The camera pod on a robot's head is black, while the robot is white. A white cover is wanted over the pod's top and upper sides. Datum: the tilt axis; y ahead, z up, in mm.

- The pod is a smooth, doubly curved body, 95 wide, from y = −25 to 50. Its top rises from z = 53 at the back to 57.
- At y = 50 a separate front part begins, which is taken off forward for repairs.
- Screws sunk in the pod's sides, in holes 6.2 across, must stay reachable: at z = 0, y = ±5.5 and 44.
- The pod tilts from 30° down to 60° up. A fixed upright stands 68 behind the axis.
- No mechanical load but wiping with disinfectant.

The need is 120 a year.

Only fit and looks matter here, so the cover is a thin skin, 1.6 mm thick, whose inside is the pod's own surface. It is bonded on, which needs no screws and leaves no gap for liquid. Printing in nylon powder follows the double curve without a forming tool, and the part is tumbled smooth and painted white.

Its lower edge is a straight slope, from z = 22 at the back to z = 10 in front. At the front screw, whose hole reaches z = 3.1, that leaves over 7 mm for a driver.

The cover ends at y = 49, 1 mm short of the joint, so the front part comes off without catching it. At the back it starts 4 mm in from the pod's end. With the pod tilted 60° up, its rear edge swings about 60 mm behind the axis and clears the upright by some 8 mm.

The part in CadQuery (millimetres):

```python
"""Pod hood."""

import math
import cadquery as cq

POD = [(-25, 42, -26, 53, 2.6), (-18, 45.5, -33, 55, 2.65), (-5, 47, -38, 56.5, 2.75), (8, 47.5, -39.5, 57, 2.85), (22, 47.5, -40, 57, 2.9), (36, 47.5, -40, 57, 2.95), (50, 47.5, -40, 57, 3)]


def polar(r, angle):
    return r * math.cos(math.radians(angle)), r * math.sin(math.radians(angle))


def oval(half, low, high, n_low, n_high, count=40):
    """Points round a section that is half wide and runs from low to high; n is 2 for an ellipse and more for a fuller one."""
    points = []
    for k in range(count):
        c, s = polar(1, 360 * k / count)
        n, reach = (n_high, high) if s > 0 else (n_low, -low)
        r = (abs(c) ** n + abs(s) ** n) ** (-1 / n)
        points.append((half * r * c, reach * r * s))
    return points


def ring(points):
    return cq.Wire.assembleEdges([cq.Edge.makeSpline(points, periodic=True, parameters=list(range(len(points) + 1)))])


def pod_body(rows, inset=0):
    rings = []
    for y, half, low, high, n in rows:
        points = [cq.Vector(x, y, (low + high) / 2 + z) for x, z in oval(half - inset, (low - high) / 2 + inset, (high - low) / 2 - inset, n, n)]
        rings.append(ring(points))
    return cq.Workplane(obj=cq.Solid.makeLoft(rings))


trim = (
    cq.Workplane("YZ")
    .polyline([(POD[0][0] + 4, 22), (POD[-1][0] - 1, 10), (POD[-1][0] - 1, 70), (POD[0][0] + 4, 70)])
    .close()
    .extrude(60, both=True)
)

hood = pod_body(POD, -1.6).cut(pod_body(POD)).intersect(trim)

result = hood
```
